Each small wheel that presses a robot's rubber track to the floor needs a fixed axle, held at one end only. It stands on the outer face of a 6 mm frame plate with a 9 mm hole. Measured from that face, the wheel runs from 17 to 67 mm and has a 12 × 24 × 6 mm bearing flush in each end, with inner rings 15.8 mm outside. A cover plate closes the space at 73 mm. On a sill's edge one wheel may carry the whole loaded robot, 222 N, and a bump may triple that. The wheel must come off for a bearing change. 300 axles a year.

The axle is a stepped pin, turned in one piece from 6061 bar. A 20 mm foot gives a broad seat on the frame, and an M8 thread 16 mm deep in it takes a screw from behind. At 15 mm from the frame it steps to 15 mm, a shoulder that touches only the inner ring. From 17 mm it is 12 mm for both bearings.

The weakest section is at that step, where the tapping hole, 6.8 mm, still runs inside. The load acts at the wheel's middle, 25 mm further out: 222 × 25 = 5,550 N mm on a modulus of 152 mm³, 36 MPa. A bump of three times that gives 110 MPa, well under yield, so steel isn't needed.

A groove 11.5 mm in diameter and 1.1 mm wide starts at 67 mm for a standard circlip, so the wheel slides off once the clip is out. The axle ends at 70 mm, 3 mm short of the cover.

CAD program (CadQuery, mm):

```python
"""Road axle."""

import cadquery as cq

PITCH = {3: 0.5, 4: 0.7, 5: 0.8, 6: 1.0, 8: 1.25}
CORE = {3: 2.5, 4: 3.3, 5: 4.2, 6: 5.0, 8: 6.8}
TRACK_X = 193
ROAD_W = 50
B6901 = (12, 24, 6)
HULL_X = 115
POST_D = 30
FRAME_X, FRAME_T = HULL_X + POST_D, 6
LEAD = 0.5


def threads(body, size, depth):
    """Blind threads, with the tap drill's run-on."""
    thread = cq.Workplane("XY").circle(size / 2).extrude(depth)
    core = cq.Workplane("XY").circle(CORE[size] / 2).extrude(depth + 2 * PITCH[size])
    return body.cut(thread).cut(core)


def groove(body, d0, d1, z0, z1):
    ring = cq.Workplane("XY", origin=(0, 0, z0)).circle(d1 / 2).circle(d0 / 2).extrude(z1 - z0)
    return body.cut(ring)


AXLE_X = FRAME_X + FRAME_T
ROAD_SEAT = TRACK_X - ROAD_W / 2 - AXLE_X
ROAD_AXLE_END, ROAD_AXLE_THREAD = ROAD_SEAT + ROAD_W + 3, 16
ROAD_CLIP_GROOVE = (11.5, ROAD_SEAT + ROAD_W, ROAD_SEAT + ROAD_W + 1.1)  # DIN 471, 12 mm

axle = (
    cq.Workplane("XY")
    .circle(20 / 2)
    .extrude(ROAD_SEAT - 2)
    .edges("%CIRCLE")
    .chamfer(LEAD)
    .faces(">Z")
    .workplane()
    .circle(15 / 2)
    .extrude(2)
    .faces(">Z")
    .edges()
    .chamfer(LEAD)
    .faces(">Z")
    .workplane()
    .circle(B6901[0] / 2)
    .extrude(ROAD_AXLE_END - ROAD_SEAT)
    .faces(">Z")
    .edges()
    .chamfer(LEAD)
)
axle = groove(axle, ROAD_CLIP_GROOVE[0], B6901[0] + 1, *ROAD_CLIP_GROOVE[1:])
axle = threads(axle, 8, ROAD_AXLE_THREAD)

result = axle
```
